Four speed controllers in a quadcopter's bay have to shed heat into the aluminium floor plate without any risk of a short. We need the layer between, 4,000 a year.

From the plate's centre, each controller lies 28 mm out on one of the four sides. It presses down through a heat-spreader area 25 mm long across that direction and 16.6 mm wide. Foam behind the controllers supplies the pressure, and the gap left for this layer is 1 mm. The supply is 11.1 V.

Keep clear of a 16.9 mm square choke over the centre, which gets air through the plate. Also keep clear of four windows in the plate on the diagonals; they start 36.75 mm from the centre and are 12 mm wide. The plate has smaller openings that the layer may cover: a 3 mm hole under each spreader, 31.8 mm out, and on two opposite sides a 3 mm wide slot, 25 mm out, which runs under the spreader's whole length. The floor must come off for service with this layer on it, leaving the controllers behind.

Heat must pass and current must not, so the material is a filled silicone of 1.5 W/m K. It is also soft enough to bed onto the controllers. One sheet serves all four: a single die-cut piece to stick down instead of four to line up.

Through 1 mm under one spreader the resistance is 0.001/(1.5 × 0.025 × 0.0166) = 1.6 K/W where the plate is whole. On the two slotted sides, slot and hole take 3 × 25 + 7 = 82 of the spreader's 415 mm², and the resistance rises to 0.001/(1.5 × 0.000333) = 2.0 K/W.

The sheet is a broad cross, 74 mm from side to side. It reaches 37 mm out, past the spreaders' outer edges at 36.3 mm. Its corners are cut back to 24.5 mm each way, which keeps it off the plate's diagonal windows. A 17.5 x 19 mm window in the middle clears the choke.

Only the plate side is adhesive, so the controllers let go when the floor is removed. Corners have a 1 mm radius, which suits a simple cutting die.

The model, in OpenSCAD:

```openscad
// Bay tape. Heat-conducting silicone, adhesive only on the face at z = 0, toward the floor plate: it insulates the controllers and leads their heat into the plate.

$fn = 96;

TAPE_T = 1;
BAY_TAPE = 74;
BAY_TAPE_FLAT = 37;
BAY_TAPE_CORNER = 24.5;
BAY_TAPE_WINDOW = [17.5, 19];
FOAM_R = 1;

function turned(p, angle) = [
    p.x * cos(angle) - p.y * sin(angle),
    p.x * sin(angle) + p.y * cos(angle)
];

// Rounds the outer and inner corners of a profile.
module rounded(radius) {
    offset(r = radius) offset(r = -2 * radius) offset(delta = radius)
        children();
}

module bay_tape_outline() {
    quarter = [
        [BAY_TAPE / 2, -BAY_TAPE_FLAT / 2],
        [BAY_TAPE / 2, BAY_TAPE_FLAT / 2],
        [BAY_TAPE_CORNER, BAY_TAPE_CORNER]
    ];
    polygon([for (k = [0:3], p = quarter) turned(p, 90 * k)]);
}

linear_extrude(height = TAPE_T)
    difference() {
        rounded(FOAM_R) bay_tape_outline();
        rounded(FOAM_R) square(BAY_TAPE_WINDOW, center = true);
    }
```
